Design the screw closure for a sterile 15 mL laboratory sample tube; it must seal without leaking in any position, touch the sample safely, and survive -80 °C and, set a full turn loose as a vent, an autoclave at 121 °C. Taking the tube's lip as datum, the neck has a plain end 16.9 mm across for 0.95 mm, which then widens to a right-hand, single-start round thread, 18.8 mm in diameter with 2.5 mm pitch, from 1.5 mm down to 7.75 mm, and a 16.9 mm barrel below; its smooth bore measures 15.0 ±0.05 mm at 2.2 mm down and flares to 15.6 mm at the lip. Gloved fingers turn the closure with up to 0.6 N·m, grippers accept at most 23.5 mm across and 11 mm high, and 20 million are made a year.

Sealing on the smooth bore needs no separate liner. A ring hangs 3 mm from the ceiling, 0.7 mm thick at its end so that it can flex, with a round bead 15.2 mm across. The bead sits 2.2 mm below the lip and is squeezed by 0.2 mm on the diameter. The lip then lands on the flat ceiling as a stop; the inside thread runs 0.7 mm past the neck's, so the thread does not stop the cap first.

Medical polypropylene stands the autoclave and springs back after the squeeze. At this volume the cap is injection moulded on an unscrewing core. Twelve slots in the rim, 0.6 mm deep, let teeth in the mould stop it from turning meanwhile.

Outside it is 22 mm across and 10.3 mm high, with 1.5 degrees of draft. Thirty-six grip flutes are open at the top, so the cavity draws off them, and end on a smooth band. A dimple in the 1.3 mm top sinks the gate scar.

CAD program (CadQuery, mm):

```python
"""Cap, top up, with z = 0 at its open rim; the tube's lip lands on the ceiling at z = 9."""

from math import radians, tan
import cadquery as cq

TUBE_L = 118.7
MOUTH_D = 15  # where the cap's bead seals, held to +-0.05
SEAT_DEPTH = 2.2  # of that seal under the lip
LIP_H = 1.5  # plain neck above the thread
EDGE_R = 0.2
DIMPLE_D = 2  # sinks the gate scar in the cap's top
DIMPLE_DEPTH = 0.3
THREAD_D = 18.8
PITCH = 2.5
TURNS = 2.5
THREAD_TOP = TUBE_L - LIP_H
THREAD_FOOT = THREAD_TOP - TURNS * PITCH
CAP_D = 22
CAP_H = 10.3
CAP_TOP = 1.3
CAP_DRAFT = 1.5
CAP_EDGE_R = 0.4
ENTRY_D = 19.3
GROOVE_D = 17.2  # where the tube's lip lands
PLUG_WALL = 0.7  # at its end
PLUG_DRAFT = 1
BEAD_SQUEEZE = 0.2  # of the plug's bead in the mouth, on the diameter; 0.1 to 0.3 with the bead held to +-0.05
BEAD_W = 1.6
BEAD_RISE = 0.2
ROOT_R = 0.4  # of the corners under the ceiling
FLUTES = 36
FLUTE_W = 1.3
FLUTE_DEPTH = 0.2
BAND_H = 1.4
SLOTS = 12  # the mould's teeth hold the cap by these while its core unscrews
SLOT_CIRCLE_D = 20.6
SLOT_W = 0.6
SLOT_ARC = 14
SLOT_DEPTH = 0.6
SLOT_DRAFT = 5
PLUG_H = SEAT_DEPTH + BEAD_W / 2
CEILING = CAP_H - CAP_TOP
CAP_Z = TUBE_L - CEILING
ENTRY_H = THREAD_FOOT - CAP_Z
CAP_THREAD_TOP = CEILING - (THREAD_D - GROOVE_D) / 2  # past the neck's thread, so that the lip seats first


def corner(r, z):
    return cq.selectors.NearestToPointSelector((r, z, 0))


top_r = CAP_D / 2 - CAP_H * tan(radians(CAP_DRAFT))
plug_r = (MOUTH_D + BEAD_SQUEEZE) / 2 - BEAD_RISE
plug_bore_r = plug_r - PLUG_WALL
lean = tan(radians(PLUG_DRAFT))
plug_end = CEILING - PLUG_H

section = (
    cq.Sketch()
    # Skirt and top, with the dimple
    .segment((ENTRY_D / 2, 0), (CAP_D / 2, 0))
    .segment((top_r, CAP_H))
    .segment((DIMPLE_D / 2, CAP_H))
    .segment((DIMPLE_D / 2 - DIMPLE_DEPTH, CAP_H - DIMPLE_DEPTH))
    .segment((0, CAP_H - DIMPLE_DEPTH))
    .segment((0, CEILING))
    # Plug seal: a thin ring whose round bead is squeezed by the tube's mouth
    .segment((plug_bore_r - lean * PLUG_H, CEILING))
    .segment((plug_bore_r, plug_end))
    .segment((plug_r, plug_end))
    .arc((plug_r + BEAD_RISE, plug_end + BEAD_W / 2), (plug_r, plug_end + BEAD_W))
    .segment((plug_r + lean * (PLUG_H - BEAD_W), CEILING))
    # Groove, thread bore and entry
    .segment((GROOVE_D / 2, CEILING))
    .segment((THREAD_D / 2, CAP_THREAD_TOP))
    .segment((THREAD_D / 2, ENTRY_H))
    .segment((ENTRY_D / 2, ENTRY_H - (ENTRY_D - THREAD_D) / 2))
    .close()
    .assemble()
    .vertices(corner(top_r, CAP_H)).fillet(CAP_EDGE_R).reset()
    .vertices(corner(CAP_D / 2, 0)).fillet(EDGE_R).reset()
    .vertices(corner(GROOVE_D / 2, CEILING)).fillet(ROOT_R).reset()
    .vertices(corner(THREAD_D / 2, CAP_THREAD_TOP)).fillet(ROOT_R).reset()
    .vertices(corner(plug_r, CEILING)).fillet(EDGE_R).reset()
    .vertices(corner(plug_bore_r, CEILING)).fillet(ROOT_R).reset()
)
cap = cq.Workplane("XZ").placeSketch(section).revolve(360, (0, 0, 0), (0, 1, 0))

# Flat grip flutes with sloping flanks and lower ends, open at the top and ending on the band
flute = (
    cq.Workplane("YZ")
    .center(0, BAND_H + CAP_H / 2)
    .workplane(offset=FLUTE_DEPTH)
    .rect(FLUTE_W + 2 * FLUTE_DEPTH, CAP_H + 2 * FLUTE_DEPTH)
    .workplane(offset=-2 * FLUTE_DEPTH)
    .rect(FLUTE_W - 2 * FLUTE_DEPTH, CAP_H - 2 * FLUTE_DEPTH)
    .loft(ruled=True)
    .rotate((0, 0, 0), (0, 1, 0), -CAP_DRAFT)
)
flutes = (
    cq.Workplane("XY")
    .polarArray(CAP_D / 2, 180 / FLUTES, 360, FLUTES)
    .eachpoint(lambda loc: flute.val().moved(loc))
)
cap = cap.cut(flutes)

# Slots in the rim
slot_top_w = SLOT_W - 2 * SLOT_DEPTH * tan(radians(SLOT_DRAFT))
slot = (
    cq.Workplane("XZ")
    .polyline([
        ((SLOT_CIRCLE_D - SLOT_W) / 2, 0),
        ((SLOT_CIRCLE_D + SLOT_W) / 2, 0),
        ((SLOT_CIRCLE_D + slot_top_w) / 2, SLOT_DEPTH),
        ((SLOT_CIRCLE_D - slot_top_w) / 2, SLOT_DEPTH),
    ])
    .close()
    .revolve(SLOT_ARC, (0, 0, 0), (0, 1, 0))
)
for i in range(SLOTS):
    cap = cap.cut(slot.rotate((0, 0, 0), (0, 0, 1), i * 360 / SLOTS - SLOT_ARC / 2))

result = cap
```
